A drone's motor controller loses about 60 W in transistors on the underside of its circuit board. That heat must cross to a flat metal pedestal, 42.8 x 72.8 mm, that stands 1.2 mm below the board. The gap varies a little from piece to piece, and the board carries 52 V while the metal is bare.

Fill the gap. Keep the temperature step across it under 10 K, don't bend the board, and let an assembler place the piece before the board goes in. Vibration is constant. The pedestal's middle is the datum, and the hot area is 42 x 72 mm about it. 160,000 a year.

The gap varies and must insulate, so the filler has to be soft and non-conducting. I use ceramic-filled silicone sheet of a putty grade, 3 W/m K, die cut, since the part is only an outline.

It covers the hot area, 42 x 72 mm, and is laid 0.4 mm inside the pedestal's edge all round. Across 1.2 mm the step is 60 x 0.0012 / (3 x 0.00302) = 8 K. That counts on a flat hot face. The 1.2 mm runs to the bare board, and transistors about 1 mm tall under it would leave the sheet only 0.2 mm. So I ask the board's designer to put them on the board's top, where the lid leaves almost 20 mm. Copper-filled vias then lead the heat down to copper lands that spread it over 42 x 72 mm of the underside, flat and free of other parts. The sheet is drawn for that face, and the 8 K holds only with it.

The sheet is 1.5 mm thick, so the board squeezes it by 20%. That keeps contact when the gap varies, but an ordinary soft sheet pushes back with about 40 kPa, or 120 N over this area. The board is 1.6 mm thick on four screws, 104 x 62 mm apart, and would bow by most of the 0.3 mm squeeze. So the sheet is of a putty grade, whose push dies away once the board is down. It doesn't spring back, so a board that has been lifted gets a new sheet. What the board squeezes out creeps up to 3 mm past the pedestal's edge, and does no harm there, as it doesn't conduct. One side is adhesive and holds it on the pedestal during assembly. The corners have a 3 mm radius.

The part in FreeCAD (millimetres):

```python
"""Thermal pad."""

import FreeCAD as App
import Part
from FreeCAD import Vector

THERMAL_PAD = (42, 72)
PAD_T = 1.5  # putty grade, 3 W/m K, squeezed to 1.2


def prism(w, h, r, z0, z1):
    """A w x h block centred on the z axis, from z0 to z1, with its upright edges rounded."""
    block = Part.makeBox(w, h, z1 - z0, Vector(-w / 2, -h / 2, z0))
    upright = [e for e in block.Edges if e.BoundBox.ZLength > (z1 - z0) / 2]
    return block.makeFillet(r, upright)


sheet = prism(*THERMAL_PAD, 3, 0, PAD_T)

result = sheet
Part.show(result)
```
